The column is the visible upright of a tall basin mixer. It carries the spout and hides two water tubes; no water touches its bore.

Heights are from its foot, with the spout to the front.

- The foot stands on a flange with a 37 mm bore, widened to 37.6 mm at its top.
- A stainless plug, 36.9 mm in diameter, fills the foot up to 14 mm.
- A stainless valve seat, 36.9 mm in diameter and 47 mm long, ends flush with the top at 255.5 mm.
- A 20 mm spout enters the front at 235 mm and runs on into the seat. It alone must set the seat's height.
- The joints with plug, seat and spout are permanent.
- The water tubes and their ends need a 26.5 mm circle.
- Clamping presses the foot on the flange with 6 kN. The spout adds 34.2 N m of bending.
- Outside diameter at most 45 mm; brushed gold finish.
- 20,000 a year.

Only the two ends need accurate bores, so stock 304 tube, 40 × 2 mm, does most of the work. It is sawn, faced and bored, then milled for the spout.

A raw tube bore is too rough for brazing. I bore both ends to 37 mm, which gives the inserts 0.1 mm of play and leaves a 1.5 mm wall. The foot is bored 14 mm deep for the plug. The top is bored 47.5 mm deep, 0.5 mm past the seat, so that the seat settles on the spout and not on a step in the tube.

The foot's end face bears on the flange between its own chamfer and the flange's widened bore, and this is the weakest ring. Clamping gives 6,000 / 109 mm² = 55 MPa and bending 34,200 / 1,025 mm³ = 33 MPa, far below the yield of 304.

The spout's hole is 20.2 mm and goes through the front wall only. Both outer rims have a 0.3 mm chamfer. Brushing and the gold coat come after brazing.

CAD program (CadQuery, mm):

```python
"""Column."""

import cadquery as cq

EDGE = 0.3  # broken edges
PLAY = 0.1  # on the diameter of brazed and slip fits
BENCH_Z = 460  # the bench top, with the hoses and the fixing set below it
COLUMN_D, COLUMN_TOP = 40, BENCH_Z + 260
COLUMN_WALL, COLUMN_BORE = 2, 37  # both ends are bored for brazing
FLANGE_H = 4.5
COLUMN_Z = BENCH_Z + FLANGE_H
COLUMN_L = COLUMN_TOP - COLUMN_Z
SPOUT_D, SPOUT_Z = 20, BENCH_Z + 239.5
SPOUT_HOLE = SPOUT_D + 2 * PLAY
SEAT_L = 47
TOP_DEPTH = SEAT_L + 0.5  # the column is bored past the seat, whose socket lines up on the spout
PLUG_Z = BENCH_Z + 0.5
PLUG_L = 18
FOOT_DEPTH = PLUG_Z + PLUG_L - COLUMN_Z

column = (
    cq.Workplane("XY")
    .circle(COLUMN_D / 2)
    .extrude(COLUMN_L)
    .edges("%CIRCLE")
    .chamfer(EDGE)
    .faces(">Z")
    .workplane()
    .hole(COLUMN_D - 2 * COLUMN_WALL)
    .faces("<Z")
    .workplane()
    .hole(COLUMN_BORE, FOOT_DEPTH)
    .faces(">Z")
    .workplane()
    .hole(COLUMN_BORE, TOP_DEPTH)
)
spout_hole = (
    cq.Workplane("YZ")
    .center(0, SPOUT_Z - COLUMN_Z)
    .circle(SPOUT_HOLE / 2)
    .extrude(-COLUMN_D)
)

result = column.cut(spout_hole)
```
